Steel posts, 101.6 mm square with a 4.76 mm wall, carry an overhead cable beam inside a machine cabin. People push hand trolleys along the aisle, and their bumpers reach up to 270 mm above the floor. A piece is wanted that shields the lower end of each post on the aisle side and strengthens its foot.

- The post stands on a 12.7 mm steel foot plate, which reaches 66 mm from the post's centre toward the aisle and 102 mm to each side.
- Two M16 nuts hold the plate, 20 mm from the post's centre line toward the aisle and 78 mm to each side. They need a socket, so stay within 60 mm of the centre sideways.
- Post and foot plate can be welded.
- The post may carry a sideways push of 500 N at 2,200 mm height.
- No sharp corners toward the aisle.
- Three posts a machine, 60 pieces a year.

The shield has to wrap three faces of the post and still leave the nuts free. A channel bent from 4.76 mm S235 does this in one piece: laser-cut, two bends, welded to post and foot plate, painted with them.

It is 101.6 mm wide inside, so its legs lie against the post, and 111.1 mm outside, 55.6 mm each way from the centre. The legs are 54 mm deep and lap the post's sides by about 43 mm, enough for a weld along each edge.

The web stands 6.4 mm in front of the post, so a light knock dents the shoe and not the post. Its outer face stays 4 mm inside the foot plate's edge, which leaves room for a small weld. The bends round off both aisle corners.

At 300 mm high it covers the bumpers. Above it the push gives 500 × 1,900 = 0.95 kN·m, or about 17 MPa in the bare post, so it need not go higher.

The part in CadQuery (millimetres):

```python
"""Gantry shoe. The origin is the post's centre on top of the foot plate; the aisle lies toward -X, and Z is up."""

import cadquery as cq

BAR = 50.8
GANTRY_SHOE, GANTRY_T = (-62, -8, 300), 4.76  # a channel round each post's foot: its ends and its height

(front, back, height), half = GANTRY_SHOE, BAR + GANTRY_T

# Folded sheet: the inner radius is one thickness
inside = (
    cq.Workplane("XY", origin=(front + GANTRY_T, 0, 0))
    .box(back - front - GANTRY_T, 2 * BAR, height, centered=(False, True, False))
    .edges("|Z and <X")
    .fillet(GANTRY_T)
)
shoe = (
    cq.Workplane("XY", origin=(front, 0, 0))
    .box(back - front, 2 * half, height, centered=(False, True, False))
    .edges("|Z and <X")
    .fillet(2 * GANTRY_T)
    .cut(inside)
)

result = shoe
```
